Two sockets in an open faucet spout face each other, and a straight tube in full view carries the water between them.
- Socket mouths 154.5 mm apart, each 6 mm deep. Bore: an oval 19.56 x 5.56 mm, end arcs R1.88, flats R37.
- An O-ring 13 x 1.5 sits 1.2 to 3.2 mm inside each mouth, in a gland 21.7 x 7.7 mm. It is pushed on over the tube's end.
- A 2 mm thick clip with a 19.7 x 5.7 mm opening lies on the tube outside each mouth.
- Between the clips the tube may be up to 10 mm high.
- Flow 5 l/min at up to 70 °C; 10 bar if the outlet is blocked.
- Suitable for drinking water.
- 8,000 a year.

A constant section suits extrusion, and PPSU keeps about 55 MPa of strength in hot water. The profile is a 20 × 6 mm oval with 1.5 mm walls.

Extrusion is not exact enough for O-rings, so 8 mm at each end is milled to 19.4 × 5.4 mm. That length covers the 5.5 mm in the socket and the 2 mm clip. A short taper leads the O-ring on. At 165.5 mm overall the tube has 0.5 mm of end play in each socket.

Milling leaves 1.2 mm of wall, and this decides the web. As a fixed strip, the open 17 mm span would see 17² / (2 × 1.2²) = 100 MPa at 10 bar. A 1.2 mm web in the middle leaves 7.9 mm spans and 22 MPa. The two bores together give about 35 mm², so the water moves at 2.4 m/s.

CAD program (CadQuery, mm):

```python
"""Tube. Origin in its middle."""

import cadquery as cq

ROOT_R = 0.6
LEAD_IN, LEAD_IN_L = 0.4, 0.7  # 30 degree chamfers that O-rings slide over
TUBE_W, TUBE_H, TUBE_R, TUBE_WALL = 20, 6, 2.1, 1.5
ELBOW_MOUTH, HOUSING_MOUTH = 28, 182.5
TUBE_WEB, TUBE_END, TUBE_END_L = 1.2, -0.3, 8  # a web ties the flats; the ends are milled to size for the seals
TUBE_IN = 5.5  # how far the tube enters each socket
TUBE_L = HOUSING_MOUTH - ELBOW_MOUTH + 2 * TUBE_IN


def oval_arcs(grow=0):
    """The tube's section, grown all round: start, middle and end of its four arcs, anticlockwise."""
    a, b = TUBE_W / 2 - TUBE_R, TUBE_H / 2
    crown = (a * a + b * b - TUBE_R**2) / (2 * (b - TUBE_R))
    r = TUBE_R + grow
    x, y = a + r * a / (crown - TUBE_R), r * (crown - b) / (crown - TUBE_R)
    return [((x, y), (0, b + grow), (-x, y)), ((-x, y), (-a - r, 0), (-x, -y)), ((-x, -y), (0, -b - grow), (x, -y)), ((x, -y), (a + r, 0), (x, y))]


def oval(plane, grow=0):
    arcs = oval_arcs(grow)
    sketch = plane.moveTo(*arcs[0][0])
    for _, middle, stop in arcs:
        sketch = sketch.threePointArc(middle, stop)
    return sketch.close()


def oval_bar(length, grow=0):
    return oval(cq.Workplane("YZ", origin=(-length / 2, 0, 0)), grow).extrude(length)


def tube_bores():
    return (
        oval_bar(TUBE_L, -TUBE_WALL)
        .cut(cq.Workplane().box(TUBE_L + 2, TUBE_WEB, TUBE_H))
        .edges("|X")
        .edges(cq.selectors.BoxSelector((-TUBE_L, -TUBE_WEB, -TUBE_H), (TUBE_L, TUBE_WEB, TUBE_H)))
        .fillet(ROOT_R)
    )


end = TUBE_L / 2
lead_in = oval(cq.Workplane("YZ", origin=(end - LEAD_IN_L, 0, 0)), TUBE_END)
lead_in = oval(lead_in.workplane(offset=LEAD_IN_L), TUBE_END - LEAD_IN).loft()

result = (
    oval_bar(TUBE_L - 2 * TUBE_END_L)
    .union(oval_bar(TUBE_L - 2 * LEAD_IN_L, TUBE_END))
    .union(lead_in)
    .union(lead_in.mirror("YZ"))
    .cut(tube_bores())
)
```
